Inside a hand tool, a lever's nose has to push two round lugs forward together. The nose turns about a crosswise axis and the lugs about upright ones. This part goes between them. Heights are from the channel floor, sideways sizes from the mid-plane.

- Channel: 22.2 mm wide, its floor cut away over the middle 15.4 mm for the lever.
- Lugs: plastic, 6 mm across, 6 mm either side, from 0.5 mm up.
- Nose: plastic, 15 mm wide with 1.5 mm rounded edges, 10 mm radius, touching 1.2 to 1.9 mm up. At rest it is 3 mm behind the lugs' rear sides.
- Room: 5.5 mm high, and 17 mm long from the lugs' rear sides.
- Travel 1.7 mm; push up to 250 N.
- Runs without grease in ISO class 3 air.
- Quantity: 200 a year.

A flat face turns each point contact into a line: the nose bears across the back and the lugs bear upright on the front. The 3 mm between them sets the web's thickness.

A web alone, 3 mm long in a 22 mm channel, would cock. Two legs 3 mm wide run back from its ends and make the part 13 mm long. They slide on the floor left beside the cut-out, and the 16 mm between them clears the lever.

The nose's flat width reaches as far out as the lugs' centres, so the 250 N spreads over the 12 mm between them and bends the web as a beam: 250 x 12 / 8 = 375 Nmm on a section of 5 x 3² / 6 = 7.5 mm³ gives 50 MPa. The aluminium yields at about 275 MPa.

It is milled from aluminium 6061-T6, tumbled, and hard anodised to 25 µm, so a hard face runs dry against plastic. The width of 22 mm leaves 0.1 mm a side for play and coat. The height of 5 mm leaves 0.5 mm above.

CAD program (build123d, mm):

```python
"""Slide."""

from build123d import *

LEVER_W = 15
SLIDE_L = 13
SLIDE_W = 22
SLIDE_H = 5
SLIDE_WEB = 3
SLOT_HALF = LEVER_W / 2 + 0.2
SLIDE = [(0, SLIDE_W / 2, 1), (SLIDE_L, SLIDE_W / 2, 1), (SLIDE_L, SLOT_HALF + 0.3, 1), (SLIDE_WEB, SLOT_HALF + 0.3, 1.6)]


def outline(points):
    """A face through corners (x, y, radius); an (x, y) between two corners is the crown of an arc."""
    with BuildSketch() as sketch:
        with BuildLine():
            for a, b, c in zip(points, points[1:] + points[:1], points[2:] + points[:2]):
                if len(b) == 2:
                    ThreePointArc(a[:2], b, c[:2])
                elif len(a) == 3:
                    Line(a[:2], b[:2])
        make_face()
        for x, y, radius in (p for p in points if len(p) == 3 and p[2]):
            fillet(sketch.vertices().sort_by_distance((x, y, 0))[0], radius)
    return sketch.sketch


def symmetric(half):
    return outline(half + [(x, -y, radius) for x, y, radius in reversed(half)])


with BuildPart() as slide:
    with BuildSketch():
        add(symmetric(SLIDE))
    extrude(amount=SLIDE_H)

result = slide.part
```
